Our air shower draws its air through a low grille in the wall. Directly behind the grille a G4 prefilter of 595 x 295 x 22 mm, a size that the customer stocks, stands in a pocket. This part is the frame that holds its polyester pad.

The pocket is 596.5 mm wide inside and open at the top, where the filter is lifted out every two to three months. From its back wall to the grille panel it is 23 mm deep. The back wall has an opening of 559 x 259 mm, centred on the filter.

The pad is 22 mm thick. It must touch the grille panel, so that no air slips round it. The fan behind draws 382 m³/h through it, away from the grille, and the pad must not be sucked out through the opening. Expect about 40 Pa across it, still to be tested. Room air, 10 to 35 °C. Make it light; 800 a year.

I make the frame as a shallow tray, laser cut from 1 mm aluminium 5052-H32 and folded up on four sides. It is light to lift out and doesn't rust.

The outside is the stock size, 595 x 295 x 22 mm. That leaves a pad of 593 x 293 mm, enclosed along its edges by the folded walls. The pad lies on the 1 mm floor. A pad of 22 mm ends at 23 mm, and the pocket is 23 mm deep too, so it has no squeeze, and the fan draws it away from the panel. Air can then slip over the frame and out of the pocket's open top. I therefore ask the pad's designer for one 25 mm thick, and spare pads must match it. It stands 1 + 25 - 22 = 4 mm proud of the walls, and the panel squeezes it by 1 + 25 - 23 = 3 mm, so it seals there before the metal can touch. Squeezed to 22 mm, it holds 25 / 22 = 1.14 times the fibre, so expect nearer 50 Pa across it than 40, still to be tested. The model below draws only the metal frame, without a pad.

The floor is on the fan's side, where the pad needs backing. It keeps a rim of 18 mm, which matches the pocket's opening. Bars 5 mm wide divide that opening into eight fields of 136 x 127 mm, so the pad can't be drawn through one large hole. The fields still leave 8 x 136 x 127 = 138,000 mm² open, 95% of the opening.

The part in OpenSCAD (millimetres):

```openscad
// Prefilter frame. Its bars back the fleece against the fan's suction.

$fn = 96;

PREFILTER = [595, 295, 22];  // G4 panel
PREFILTER_RIM = 18;
PREFILTER_T = 1;
PREFILTER_BAR = 5;
PREFILTER_FIELDS = [4, 2];
eps = 0.01;

pitch = [for (i = [0, 1]) (PREFILTER[i] - 2 * PREFILTER_RIM + PREFILTER_BAR) / PREFILTER_FIELDS[i]];

// A rectangle that stands on y = 0, with its two lower corners rounded.
module trough(width, depth, r) {
    hull() {
        for (side = [-1, 1])
            translate([side * (width / 2 - r), r])
                circle(r);
        translate([-width / 2, r])
            square([width, depth - r]);
    }
}

// A folded channel along y: its web lies on z = 0 and its legs point up.
// The folds have an inside radius of t.
module channel(width, depth, length, t) {
    rotate([90, 0, 0])
        linear_extrude(length, center = true)
            difference() {
                trough(width, depth, 2 * t);
                translate([0, t])
                    trough(width - 2 * t, depth, t);
            }
}

// A sheet on z = 0, folded up on all four sides, with open corners.
module pan(width, length, depth, t) {
    corner = 2 * t;
    channel(width, depth, length - 2 * corner, t);
    rotate([0, 0, 90])
        channel(length, depth, width - 2 * corner, t);
}

difference() {
    pan(PREFILTER[0], PREFILTER[1], PREFILTER[2], PREFILTER_T);
    for (i = [0 : PREFILTER_FIELDS[0] - 1], j = [0 : PREFILTER_FIELDS[1] - 1])
        translate([
            (i - (PREFILTER_FIELDS[0] - 1) / 2) * pitch[0],
            (j - (PREFILTER_FIELDS[1] - 1) / 2) * pitch[1],
            -eps
        ])
            linear_extrude(PREFILTER_T + 2 * eps)
                square([pitch[0] - PREFILTER_BAR, pitch[1] - PREFILTER_BAR], center = true);
}
```
